We need a bumper for the front of a walking robot's pelvis, to take knocks from table edges and hide the plate behind it. 100 a year, indoors, visible.

Datum: the middle of the pelvis plate's front face, at its top edge; x forward, y sideways, z up. The plate is 244 mm wide and has two tapped M4 holes at y ±54, z −8. A deck lies on the plate, from z 0 to 8, and stands 2 mm out in front of it.

The trunk turns above. Its lower edge is at z 33 and reaches forward to x 43 while the trunk faces forward; turned by about 60°, the corner of its side reaches x 95, and at 90° the side still reaches x 72. A 25 mm finger gap must stay free under it, so nothing may rise above z 8. Stay above z −45, clear of the hip bearings, and within 60 mm of the plate. The bumper should meet a table edge before the trunk's lower edge does. It must come off from the front.

The bumper has to reach further forward than the trunk's lower edge at x 43, so its front stands at x 49. That leads only until the trunk has turned by about 12°. At about 60° the corner of the trunk's side stands 46 mm ahead of the bumper, at 90° the side still 23 mm, and the 60 mm limit rules out a bumper that long. So I ask the controller's designer to keep the waist within 10° of straight ahead while the robot walks; up to there the bumper leads. When the robot stands with its trunk turned further, the trunk's side can still touch a table first. It is a curved band about 4 mm thick, 34 mm high and 200 mm wide, open toward the plate. Its top is level with the deck at z 8, which keeps the finger gap.

I sinter it from PA12 and paint it. The nylon gives under a knock, and 100 a year would not pay for a mould. Seven triangular windows lighten the band and leave a lattice. None is cut at y ±54, because the screws sit there.

At each screw a 12 mm column runs from the plate to the band, so a knock goes straight into the plate. An 8 mm well through it lets a key in from the front, and the head clamps 5 mm of nylon. A step along the upper back edge clears the deck by 0.5 mm.

CAD program (CadQuery, mm):

```python
"""Apron. Lattice bumper in front of the pelvis, under the tip of the chest.

The brief's datum lies at (65, 0, 84) here; the axes point the same way.
"""

import cadquery as cq

WAIST_Z = 92
SEAM = 0.5

PLATE = 8
HANGER_X = 57
PELVIS_TOP = WAIST_Z - PLATE
APRON_SCREWS = [(y, 76) for y in (-54, 54)]
HOLE, BORE, GRIP = 4.5, 8, 5


def plan(inset):
    """The apron's outline, drawn in by inset at the front and sides, over its full height."""
    half = [(back, 100 - inset), (96 - inset, 94 - inset), (114 - inset, 30)]
    return (
        cq.Workplane("XY", origin=(0, 0, bottom))
        .polyline(half + [(x, -y) for x, y in reversed(half)])
        .close()
        .extrude(WAIST_Z - bottom)
        .edges("|Z")
        .filter(lambda e: back + 1 < e.Center().x < 100)
        .fillet(20 - inset)
        .edges("|Z and >X")
        .fillet(120 - inset)
    )


back, bottom, pitch = HANGER_X + PLATE, 58, 18
rows = (bottom + 4, WAIST_Z - 4)

part = plan(0).cut(plan(4))

# lattice windows
for k in range(-4, 5):
    if abs(k) != 3:
        window = (
            cq.Workplane("YZ", origin=(back + 15, 0, 0))
            .polyline([
                (k * pitch - 13, rows[k % 2]),
                (k * pitch + 13, rows[k % 2]),
                (k * pitch, rows[1 - k % 2]),
            ])
            .close()
            .extrude(130 - back - 15)
            .edges("|X")
            .fillet(1)
        )
        part = part.cut(window)

# screw bosses
bosses = (
    cq.Workplane("YZ", origin=(back, 0, 0))
    .pushPoints(APRON_SCREWS)
    .circle(12 / 2)
    .extrude(130 - back)
    .intersect(plan(2))
)
part = part.union(bosses)

# the deck's edge
deck = cq.Workplane("XY", origin=(0, 0, PELVIS_TOP - SEAM)).box(
    back + 2 + SEAM, 220, WAIST_Z - PELVIS_TOP + SEAM, centered=(False, True, False)
)
part = part.cut(deck)

# clearance holes, counterbored from the head's seat
holes = cq.Workplane("YZ", origin=(back, 0, 0)).pushPoints(APRON_SCREWS).circle(HOLE / 2).extrude(60)
bores = cq.Workplane("YZ", origin=(back + GRIP, 0, 0)).pushPoints(APRON_SCREWS).circle(BORE / 2).extrude(60 - GRIP)
part = part.cut(holes).cut(bores)

result = part
```
